In a motorised changeover switch, a gear runs loose on the main shaft and carries a dog. The dog pushes this part, which turns the shaft, until springs throw the shaft on ahead of it.
- Shaft: 10 mm, with a seat for a 4 mm cross pin, 14 mm long, 7.1 mm in front of the gear's face.
- Dog: from 8.7 to 11.5 mm off the axis, 99° wide, and standing 4.1 mm out of the gear's face.
- With the motor parked and the shaft at off, the dog stands exactly opposite. It must then be free to turn 115° either way before it touches, so that a hand can work the switch.
- Torque: up to 9 N m, in both directions.
- Along the shaft there are 12 mm between the gear and the next part. The gear must stay free to turn.
- Greased, about 4,200 throws in 20 years.
- Build rate: 1,000 a year.

The 115° of free travel sets the width of the part that the dog meets: 180 - 115 - 99 / 2 leaves 15.5° to each side. The lug takes 15°, with half a degree in hand.

It reaches 11.5 mm from the axis, as far as the dog, and is 4 mm thick. They touch over 2.8 x 4 mm. 9 N m at 10.1 mm is 890 N, or 80 MPa, repeated with a knock at each throw, so the lug is case-hardened 16MnCr5. The part is turned and its flange milled round the lug, which needs no special tool at 1,000 a year.

Beside the lug the flange has a radius of 7.6 mm, so the dog passes 1.1 mm clear. The fillets at the lug's root are 1.1 mm and end inside the dog's inner edge.

A 14 mm hub carries the cross pin. Its two walls are 2 mm thick and take 9 N m / 12 mm = 750 N each, or 94 MPa under the 4 mm pin. Flange and hub are 11 mm long together and leave the gear its play.

The model, in CadQuery:

```python
"""Driver. Pinned to the main shaft; its lug stands opposite the parked dog.

z = 0 is the flange's back, 0.1 mm in front of the gear's face.
"""

import math
import cadquery as cq

SHAFT_D = 10
PIN_D = 4
HUB_D, HUB_L, HUB_PIN, HUB_R = 14, 11, 7, 0.5  # the hub: across, its front end and its pin's middle from z = 0, and the radius at its root
DRIVER_T = 4
DOG_RS = (8.7, 11.5)
LUG_HALF = 15


def polar(r, degrees):
    return (r * math.cos(math.radians(degrees)), r * math.sin(math.radians(degrees)))


def hub(across, foot, top, r=HUB_R):
    """A round hub on a face, with a radius at its root."""
    k = r * (1 - math.sqrt(0.5))
    return (
        cq.Workplane("XZ")
        .moveTo(0, foot)
        .lineTo(across / 2 + r, foot)
        .threePointArc((across / 2 + k, foot + k), (across / 2, foot + r))
        .lineTo(across / 2, top)
        .lineTo(0, top)
        .close()
        .revolve(360, (0, 0, 0), (0, 1, 0))
    )


def driver_flange():
    r = HUB_D / 2 + HUB_R + 0.1
    lug = (
        cq.Workplane("XY")
        .lineTo(*polar(DOG_RS[1], 90 - LUG_HALF))
        .threePointArc((0, DOG_RS[1]), polar(DOG_RS[1], 90 + LUG_HALF))
        .close()
        .extrude(DRIVER_T)
    )
    return (
        cq.Workplane("XY")
        .circle(r)
        .extrude(DRIVER_T)
        .union(lug)
        .edges("|Z")
        .filter(lambda e: r - 1 < e.Center().y < r)
        .fillet(1.1)
    )


pin_hole = (
    cq.Workplane("YZ")
    .center(0, HUB_PIN)
    .circle(PIN_D / 2)
    .extrude(SHAFT_D, both=True)
)

result = (
    driver_flange()
    .union(hub(HUB_D, DRIVER_T, HUB_L))
    .faces(">Z")
    .workplane(origin=(0, 0, 0))
    .hole(SHAFT_D)
    .cut(pin_hole)
)
```
